A chiller's condenser stands behind a louvred front panel and must draw only fresh air, none of the warm air inside the cabinet. Sizes in mm: x from the cabinet's middle, y from its front, z from the floor. The panel's inner face is at y 10.5, and its louvres cover x ±193 and z 172 to 596. The panel comes off for cleaning, and a soft seal 3 mm thick when pressed lies on it. The condenser's face is at y 54, with a 300 x 300 core centred at z 311 and M5 threads on a 328 x 240 (wide x high) pattern round it. With its fan it weighs 5 kg and hangs from this part. Posts offer faces at x ±207, with M6 threads at y 40, z 200 and 560. Forty sets are built yearly.

The part has to be a wall round the louvres and a carrier for the condenser at once, so I fold it as a shallow pan. It is laser-cut from 1.5 mm aluminium 5052, which bends well and needs no paint.

The pan is 412 mm wide and 470 high, from z 140 to 610, so its rim goes round all the louvres. Its walls are 40.5 mm deep and end 3 mm behind the panel, where the seal closes the gap. At the corners the walls meet with 0.3 mm between them.

The posts' faces are 414 mm apart. A pan of that width would have no play to slide in between them, and a welded frame or a fold that is slightly out would jam it. At 412 mm it has 1 mm on each side; slotted shims, slipped in from the front round the post screws, fill what gap is left.

The back has a 296 mm square window, which laps the core's edge by 2 mm all round, so no air slips past the fins. Four 5.5 mm holes take the condenser's screws. The side walls have 6.6 mm holes for the posts. Those four screws are 360 mm apart in height, so the 5 kg hanging behind the pan hardly load them.

The part in CadQuery (millimetres):

```python
"""Air duct. About the middle of its back's rear face, at y 54 and z 375 in the cabinet; here y points up and z to the front panel. It shuts the louvres off from the cabinet, so that warm air can't return to the condenser."""

import cadquery as cq

M5, M6 = (5, 0.8), (6, 1)
CLEAR = {M5: 5.5, M6: 6.6}
WIDTH = 504
SHEET = 1.5  # all sheet is bent to an inside radius of its thickness
BEND_RELIEF, CORNER_GAP = (2, 4), 0.3  # width and depth of a relief; between the walls of a pan
OVERHANG = 9
SIDE_X, FRONT_Y = WIDTH / 2 - OVERHANG, OVERHANG
FLOOR_Z = 100
FOAM_GAP = 3
BOX = 30
FRAME_PLATE = 5
RIVET_HEAD = 1.5
FRAME_X = SIDE_X - 2 * SHEET - RIVET_HEAD
FRAME_FRONT = 25
FLOOR_TOP = FLOOR_Z + FRAME_PLATE
POST_Y = FRAME_FRONT + BOX / 2
AIR_DUCT_Z, AIR_DUCT_Y, AIR_DUCT_SCREW_Z, AIR_WINDOW = (140, 610), 54, (200, 560), (296, 296, 5)
COIL_SCREWS = (328, 240)
COIL_TUBES = 24
COIL_PITCH = 25
DRIER_D = 20
TANK_LEG_H = 50
CLIP_WALL = 2.3
COIL_Z = FLOOR_TOP + TANK_LEG_H + CLIP_WALL + DRIER_D / 2 + (COIL_TUBES - 1) * COIL_PITCH / 4  # height of the core's middle above the floor
TRAY_X = FRAME_X - BOX - RIVET_HEAD
SIDE_PLAY = 1  # between the pan and each post, to slide it in; shims fill it at the screws


def folded(plane, span, deep, length):
    """Sheet bent to a channel, open upward, centred on the plane."""
    u, r = span / 2, 2 * SHEET
    return (
        cq.Workplane(plane)
        .moveTo(-u, deep)
        .lineTo(-u, r)
        .tangentArcPoint((r, -r))
        .lineTo(u - r, 0)
        .tangentArcPoint((r, r))
        .lineTo(u, deep)
        .lineTo(u - SHEET, deep)
        .lineTo(u - SHEET, r)
        .tangentArcPoint((-SHEET, -SHEET))
        .lineTo(r - u, SHEET)
        .tangentArcPoint((-SHEET, SHEET))
        .lineTo(SHEET - u, deep)
        .close()
        .extrude(length / 2, both=True)
    )


def pan(length, width, deep):
    """Four walls folded up from z = 0."""
    knuckle = 2 * SHEET
    corner = 2 * (SHEET + CORNER_GAP)
    above_relief = cq.Workplane("XY", origin=(0, 0, BEND_RELIEF[1]))
    end_walls = (
        above_relief.rarray(length - SHEET, 1, 2, 1)
        .rect(SHEET, width - corner)
        .extrude(deep - BEND_RELIEF[1])
    )
    side_walls = (
        above_relief.rarray(1, width - SHEET, 1, 2)
        .rect(length - corner, SHEET)
        .extrude(deep - BEND_RELIEF[1])
    )
    return (
        folded("XZ", length, deep, width - 2 * knuckle)
        .union(folded("YZ", width, deep, length - 2 * knuckle))
        .union(end_walls)
        .union(side_walls)
    )


middle = sum(AIR_DUCT_Z) / 2
coil = cq.Workplane("XY", origin=(0, COIL_Z - middle, 0))

duct = pan(2 * (TRAY_X - SIDE_PLAY), AIR_DUCT_Z[1] - AIR_DUCT_Z[0], AIR_DUCT_Y - FRONT_Y - SHEET - FOAM_GAP)

window = coil.rect(*AIR_WINDOW[:2]).extrude(SHEET).edges("|Z").fillet(AIR_WINDOW[2])
coil_holes = coil.rarray(*COIL_SCREWS, 2, 2).circle(CLEAR[M5] / 2).extrude(SHEET)
post_holes = (
    cq.Workplane("YZ")
    .pushPoints([(z - middle, AIR_DUCT_Y - POST_Y) for z in AIR_DUCT_SCREW_Z])
    .circle(CLEAR[M6] / 2)
    .extrude(TRAY_X, both=True)
)

result = duct.cut(window).cut(coil_holes).cut(post_holes)
```
